This hub carries the two bearings of a track's top roller on a firefighting robot. The roller's axle turns in it, with a disc on each end.
- Bearings: two sealed 6204 (20 × 47 × 14 mm), one at each end, flush with the hub's faces.
- The axle has a 26 mm collar, 10 mm long, between the bearings.
- Support: a 10 mm steel plate with a 56.3 mm hole, at the middle of the hub's length.
- The track's guide lugs pass on both sides, 44 mm apart, and reach in to 22 mm from the axis.
- Radial load 1,570 N at most, shared by the bearings.
- Water and mud. Quantity: 200 a year.

Two 14 mm bearings and the 10 mm collar add up to a 38 mm hub. That leaves 3 mm to the lugs on each side, which matters because they reach further in than the hub's own surface.

It is turned from S355, 56 mm outside, and welded into the plate. Welding pulls a thin ring out of round, so the bearing seats are turned with stock and bored to size afterwards. They finish at 46.98 mm, a light press on the 47 mm outer rings, with a small lead-in at each mouth. The wall over a seat is then 4.5 mm.

Between the seats the bore is 41 mm. This makes a shoulder 3 mm high for each outer ring to stop against, and still clears the axle's collar by 7.5 mm all round.

The model, in build123d:

```python
"""Roller hub."""

from math import dist
from build123d import *

NARROW_U = 19
HUB_D = 56
TIGHT = 0.02


def polygon(points, radius=0, plane=Plane.XY):
    """A closed outline, its corners rounded."""
    turn = sum(a[0] * b[1] - a[1] * b[0] for a, b in zip(points, [*points[1:], points[0]]))
    with BuildSketch(plane) as sketch:
        Polygon(*(points if turn > 0 else points[::-1]), align=None)
        if radius:
            fillet(sketch.vertices(), radius)
    return sketch.sketch


def steps(start, outside, inside=(), edge=0.5):
    """Half section of a round piece. A step is (diameter, to z), a cone (diameter, diameter, to z);
    outer corners get a lead-in chamfer, grooves stay sharp."""
    def side(rows, sign):
        points, z = [], start
        for i, (*d, end) in enumerate(rows):
            sunk = [0 < k < len(rows) - 1 and all(sign * (rows[k][0] - n) < 0 for n in (rows[k - 1][-2], rows[k + 1][0]))
                    for k in (i - 1, i + 1)]
            points += [(d[0] / 2, z, not sunk[0]), (d[-1] / 2, end, not sunk[1])]
            z = end
        return points

    corners = side(outside, 1) + side(inside or [(0, outside[-1][-1])], -1)[::-1]
    corners = [p for i, p in enumerate(corners) if dist(p[:2], corners[i - 1][:2]) > 1e-6]
    points = []
    for i, (r, z, free) in enumerate(corners):
        here, before, after = Vector(r, z), Vector(*corners[i - 1][:2]), Vector(*corners[(i + 1) % len(corners)][:2])
        a, b = here - before, after - here
        if edge and free and r and abs(a.dot(b)) < 1e-6 and a.cross(b).Z > 0 and min(a.length, b.length) > 0.45:
            c = min(edge, 0.4 * min(a.length, b.length))
            points += [tuple(here - a.normalized() * c)[:2], tuple(here + b.normalized() * c)[:2]]
        elif (r or max(before.X, after.X)) and abs(a.cross(b).Z) > 1e-9:
            points.append((r, z))
    return polygon(points, plane=Plane.XZ)


def seat_steps(bore, mouth, floor, stock):
    """A bearing seat with its lead-in, read from the lower end; stock is left in it until the hub is welded."""
    lead = 0.5 + stock / 2
    if mouth < floor:
        return [(bore + 1, bore - stock, mouth + lead), (bore - stock, floor)]
    return [(bore - stock, mouth - lead), (bore - stock, bore + 1, mouth)]


def hub_section(d, half, seat=47, width=14, stock=0):
    """A hub with a bearing seat at each end."""
    return steps(-half, [(d, half)], [*seat_steps(seat - TIGHT, -half, width - half, stock), (seat - 6, half - width),
                                      *seat_steps(seat - TIGHT, half, half - width, stock)])


with BuildPart() as hub:
    revolve(hub_section(HUB_D, NARROW_U), Axis.Z)

result = hub.part
```
